The front end of a 1.5 kW traction motor does two jobs: it holds the front bearing, and the whole motor hangs from it. Depths run from the mounting face into the motor.

- Mounting: a 110 mm recess, 4.5 mm deep, and four M8 screws on a 145 mm circle at 45°, put in from the motor's side.
- A coupling sleeve, 25 mm across, turns 4 mm in front of the mounting face and floats 0.5 mm either way.
- Bearing 6204 from 4 to 18 mm, pushed forward by a spring at the other end; the shaft in front of it is 20 mm.
- Motor housing: starts at 12 mm with a 110 mm bore.
- Four M6 tie screws from the tail, at (−33, 55.5), (−55.5, −33), (33, −55.5) and (55.5, 33), end at 2 mm.
- Windings start at 26 mm.
- About 7 kg hang from it; 11.4 N m peak.
- 600 a year.

Bearing, mounting spigot and housing spigot must share one axis, or the rotor runs off centre. A turned part gives all three, so I start from round bar.

The flange fills the 12 mm between mounting face and housing. Its front spigot is 109.92 mm across and 3 mm high: it enters the recess and ends 1 mm behind the sleeve, or 0.5 mm when the sleeve has floated back. A second spigot of the same diameter centres the housing.

The bearing needs more depth than the flange has. A 58 mm boss carries its seat back to 19 mm, 7 mm before the windings. In front, a shoulder takes the spring's push, and a 21 mm opening lets the shaft through.

The bar is turned to 163 mm, which leaves 4.5 mm outside the M8 clearance holes, and is then milled to 130 mm square. The M6 threads go right through; the tie screws grip over 10 mm.

6061-T6 keeps the motor light, carries heat to the mounting and holds threads well enough at that length.

CAD program (build123d, mm):

```python
"""Front shield, built about the motor's axis. The mounting face is at z = -46, and depths run from there toward -z."""

import math
from build123d import *

ROUND = "round"
CLEAR = {2.5: 2.9, 3: 3.4, 4: 4.5, 5: 5.5, 6: 6.6, 8: 9, 10: 11}
BEARING = {6002: (15, 32, 9), 6003: (17, 35, 10), 6203: (17, 40, 12), 6204: (20, 47, 14)}


def polar(radius, angle, centre=(0, 0)):
    return (centre[0] + radius * math.cos(math.radians(angle)), centre[1] + radius * math.sin(math.radians(angle)))


def circle_of(diameter, count, first=0):
    return [polar(diameter / 2, first + k * 360 / count) for k in range(count)]


MOTOR_FACE, MOTOR_FLANGE_T, MOTOR_FLANGE_W, MOTOR_FLANGE_D, MOTOR_SPIGOT, MOTOR_SPIGOT_H = -46, 12, 130, 163, 110, 3
MOTOR_SCREWS, SPIGOT_PLAY = circle_of(145, 4, 45), 0.08
MOTOR_FRONT = MOTOR_FACE - MOTOR_FLANGE_T
TIE_SCREWS = [(-33, 55.5), (-55.5, -33), (33, -55.5), (55.5, 33)]  # M6
STATOR_OD = 110
FRONT_D, FRONT_BORE, FRONT_W = BEARING[6204]
FRONT_SEAT = -50
FRONT_BOSS = FRONT_SEAT - FRONT_W - 1
FRONT_BOSS_D = 58
FRONT_SHIELD_SECTION = [
    (FRONT_BORE, FRONT_BOSS, 0.5), (FRONT_BOSS_D, FRONT_BOSS, 0.5), (FRONT_BOSS_D, MOTOR_FRONT - 3), (STATOR_OD - SPIGOT_PLAY, MOTOR_FRONT - 3, 0.5),
    (STATOR_OD - SPIGOT_PLAY, MOTOR_FRONT), (MOTOR_FLANGE_D, MOTOR_FRONT, 0.3), (MOTOR_FLANGE_D, MOTOR_FACE, 0.3), (MOTOR_SPIGOT - SPIGOT_PLAY, MOTOR_FACE),
    (MOTOR_SPIGOT - SPIGOT_PLAY, MOTOR_FACE + MOTOR_SPIGOT_H, 0.5), (FRONT_D + 1, MOTOR_FACE + MOTOR_SPIGOT_H, 0.3), (FRONT_D + 1, FRONT_SEAT + 1),
    (FRONT_BORE - 6, FRONT_SEAT + 1), (FRONT_BORE - 6, FRONT_SEAT), (FRONT_BORE, FRONT_SEAT)]


def outline(section):
    """A half section with its corners broken, as points (radius, z, centre of the arc that ends there or None)."""
    points = []
    for before, corner, after in zip(section[-1:] + section[:-1], section, section[1:] + section[:1]):
        here = Vector(corner[0] / 2, corner[1])
        if len(corner) == 2:
            points.append((here.X, here.Y, None))
            continue
        back, on = ((Vector(p[0] / 2, p[1]) - here).normalized() for p in (before, after))
        half = math.radians(back.get_angle(on)) / 2
        size = corner[2] / math.tan(half) if ROUND in corner else corner[2]
        centre = here + (back + on).normalized() * (corner[2] / math.sin(half))
        start, end = here + back * size, here + on * size
        points += [(start.X, start.Y, None), (end.X, end.Y, (centre.X, centre.Y) if ROUND in corner else None)]
    return points


def half_section(section):
    points = outline(section)
    with BuildSketch(Plane.XZ) as sketch:
        with BuildLine():
            for a, b in zip(points[-1:] + points[:-1], points):
                if b[2]:
                    centre = Vector(b[2])
                    way = (Vector(a[:2]) + Vector(b[:2]) - centre * 2).normalized()
                    ThreePointArc(a[:2], centre + way * (Vector(a[:2]) - centre).length, b[:2])
                else:
                    Line(a[:2], b[:2])
        make_face()
    return sketch.sketch


def turned(section):
    with BuildPart() as piece:
        revolve(half_section(section), Axis.Z)
    return piece.part


def plain(d, depth, mouth=0):
    top = [(d + 2 * mouth, 0), (d, -mouth)] if mouth else [(d, 0)]
    return turned([(0, 0), *top, (d, -depth), (0, -depth)])


def from_above(points, z):
    return [Location((x, y, z)) for x, y in points]


with BuildPart() as shield:
    revolve(half_section(FRONT_SHIELD_SECTION), Axis.Z)
    Box(MOTOR_FLANGE_W, MOTOR_FLANGE_W, -4 * MOTOR_FRONT, mode=Mode.INTERSECT)
    for d, points in [(CLEAR[8], MOTOR_SCREWS), (6, TIE_SCREWS)]:
        with Locations(*from_above(points, MOTOR_FACE)):
            add(plain(d, MOTOR_FLANGE_T), mode=Mode.SUBTRACT)

result = shield.part
```
